Service staff draw heater trays out through this door in the side of an outdoor load bank. Positions are from the middle of the opening, seen from outside.
- The opening is 725 mm wide and 1,000 mm high. The door lies flush in it and swings 180° about its left edge.
- A frame lip lies 24 mm behind the outer face. On it is a foam gasket 6 mm thick and 8 mm wide, starting 1.5 mm inside the opening's edge. Squeeze it by about a third.
- Three surface hinges are held by M5 screws 343 mm to the left, at heights ±18, ±350 and ±386 mm.
- Two locks sit 301.5 mm to the right, at heights ±300 mm. Their 22 mm barrels have upright flats 19.8 mm apart and must not turn.
- A separate stiffener, 50 x 900 mm, goes on the middle of the inside.
- Rain and spray; 200 a year.

A flush door that seals on foam needs a stiff, even edge all round. The door is therefore a pan: 1.5 mm S235, laser cut and folded back on all four sides, with the corners then welded shut, ground and powder coated.

It measures 719 x 994 mm, which leaves a 3 mm gap on every side for swing and paint. The folds are 20 mm deep. The gasket's face lies 24 - 6 = 18 mm behind the outer face, so the folded edge sinks in by 2 mm, a third of the foam. The edge lands 3 to 4.5 mm inside the opening, well within the gasket's width.

The six hinge holes are 5.5 mm, for through screws with nuts. The two lock holes are 22.5 mm circles cut down to 20.2 mm between upright flats, so the barrels cannot rotate when the locks are turned.

CAD program (build123d, mm):

```python
"""Element door."""

import math
from build123d import *

SKIN = 1.5
CLEARANCE = {3: 3.2, 4: 4.5, 5: 5.5, 6: 7, 8: 9, 10: 10.5, 12: 13.5, 16: 17, 22: 22.5}
LENGTH, WIDTH, HEIGHT = 1200, 1300, 1070
CASTOR_HEIGHT, PAD = 157, 6
MID = CASTOR_HEIGHT + PAD + HEIGHT / 2
DOOR_GAP, DOOR_DEPTH = 3, 20
ELEMENT_DOOR, ELEMENT_DOOR_X = (725, 1000), 197.5
GEAR_DOOR = (1040, 1000)
TERMINAL_DOOR, TERMINAL_DOOR_V = (280, 420), -235
BAY_Y = 472  # middle of control panel and terminal door
HINGE = 60
SMALL_HINGE = 50
HINGE_PITCH = 368
SMALL_HINGE_PITCH = 220
LOCK_D = 40
LOCK_INSET = 61
LOCK_PITCH = 600
LOCK_HOLE_FLATS = 20.2


def wall(x, y, v, turn):
    """An upright face; turn 0 looks toward -y, 90 toward +x."""
    return Pos(x, y, MID + v) * Rot(0, 0, turn) * Rot(90, 0, 0)


def on(frames, *places):
    """Each place (a point or a location) on each frame."""
    return [frame * (place if isinstance(place, Location) else Pos(*place)) for frame in frames for place in places]


def within(frame, places):
    return [frame.inverse() * place for place in places]


def grid(across, up, columns=2, rows=2):
    return [((i - (columns - 1) / 2) * across, (j - (rows - 1) / 2) * up) for j in range(rows) for i in range(columns)]


def hinge_holes(size, side):
    return [(side * 0.3 * size, way * 0.3 * size) for way in (-1, 1)]


FRONT, BACK = wall(0, -WIDTH / 2, 0, 0), wall(0, WIDTH / 2, 0, 180)
INLET = wall(-LENGTH / 2, 0, 0, -90)
DOOR_SIZES = (ELEMENT_DOOR, GEAR_DOOR, TERMINAL_DOOR)
DOORS = [FRONT * Pos(ELEMENT_DOOR_X, 0), BACK, INLET * Pos(-BAY_Y, TERMINAL_DOOR_V)]
HINGE_LINES = [door * Pos((DOOR_GAP - w) / 2, 0) for door, (w, h) in zip(DOORS, DOOR_SIZES)]
HINGES = on(HINGE_LINES[:2], *grid(0, HINGE_PITCH, 1, 3))
SMALL_HINGES = on(HINGE_LINES[2:], *grid(0, SMALL_HINGE_PITCH, 1, 2))
HINGE_SETS = ((HINGES[:3], HINGE), (HINGES[3:], HINGE), (SMALL_HINGES, SMALL_HINGE))
DOOR_SCREWS = [on(hinges, *hinge_holes(size, 1)) for hinges, size in HINGE_SETS]
DOOR_LOCKS = [on([door * Pos(w / 2 - LOCK_INSET, 0)], *grid(0, LOCK_PITCH, 1, n)) for door, (w, h), n in zip(DOORS, DOOR_SIZES, (2, 2, 1))]


def folded(points, t, plane):
    """The section of a sheet whose middle line runs through the points; each inside radius is one thickness."""
    line = [Vector(*point) for point in points]
    ways = [(b - a).normalized() for a, b in zip(line, line[1:])]
    lefts = [Vector(-way.Y, way.X) for way in (ways[0], *ways, ways[-1])]
    mitres = [(a + b) * (t / 2 / (1 + a.dot(b))) for a, b in zip(lefts, lefts[1:])]
    with BuildSketch(plane) as section:
        Polygon(*[p - m for p, m in zip(line, mitres)], *[p + m for p, m in zip(line, mitres)][::-1], align=None)
        for k in range(1, len(line) - 1):
            inward = mitres[k] * math.copysign(1, ways[k - 1].cross(ways[k]).Z)
            fillet(section.vertices().sort_by_distance(line[k] + inward)[0], t)
            fillet(section.vertices().sort_by_distance(line[k] - inward)[0], 2 * t)
    return section.sketch


def flange(start, end, t, height, way=-1):
    """A square fold on the edge of a sheet that lies under z = 0, left of the line from start to end. The height is outside; way 1 folds it up."""
    along = Vector(*end) - Vector(*start)
    plane = Plane(start, x_dir=(along.Y, -along.X, 0), z_dir=-along)
    tip = height - t if way > 0 else -height
    with BuildPart() as piece:
        extrude(folded([(-t, -t / 2), (1.5 * t, -t / 2), (1.5 * t, tip)], t, plane), amount=along.length, dir=along.normalized())
    return piece.part


def pan(width, height, t, depth=0, sides="", way=-1):
    """A sheet of those outside sizes under z = 0, folded at the sides named: Left, Right, Top, Bottom."""
    left, right = -width / 2 + 2 * t * ("L" in sides), width / 2 - 2 * t * ("R" in sides)
    bottom, top = -height / 2 + 2 * t * ("B" in sides), height / 2 - 2 * t * ("T" in sides)
    corners = [(left, bottom), (right, bottom), (right, top), (left, top)]
    with BuildPart() as piece:
        with BuildSketch():
            Polygon(*corners, align=None)
        extrude(amount=-t)
        for side, start, end in zip("BRTL", corners, corners[1:] + corners[:1]):
            if side in sides:
                add(flange(start, end, t, depth, way))
    return piece.part


door = 0

# The corners of doors and door frames are welded shut and ground; they are drawn open, as folded
width, height = DOOR_SIZES[door]
with BuildPart() as piece:
    add(pan(width - 2 * DOOR_GAP, height - 2 * DOOR_GAP, SKIN, DOOR_DEPTH, "LRTB"))
    with Locations(*within(DOORS[door], DOOR_SCREWS[door])):
        Hole(CLEARANCE[5] / 2)
    with BuildSketch(*within(DOORS[door], DOOR_LOCKS[door])):
        Circle(CLEARANCE[22] / 2)
        Rectangle(LOCK_HOLE_FLATS, LOCK_D, mode=Mode.INTERSECT)
    extrude(amount=-SKIN, mode=Mode.SUBTRACT)

result = piece.part
```
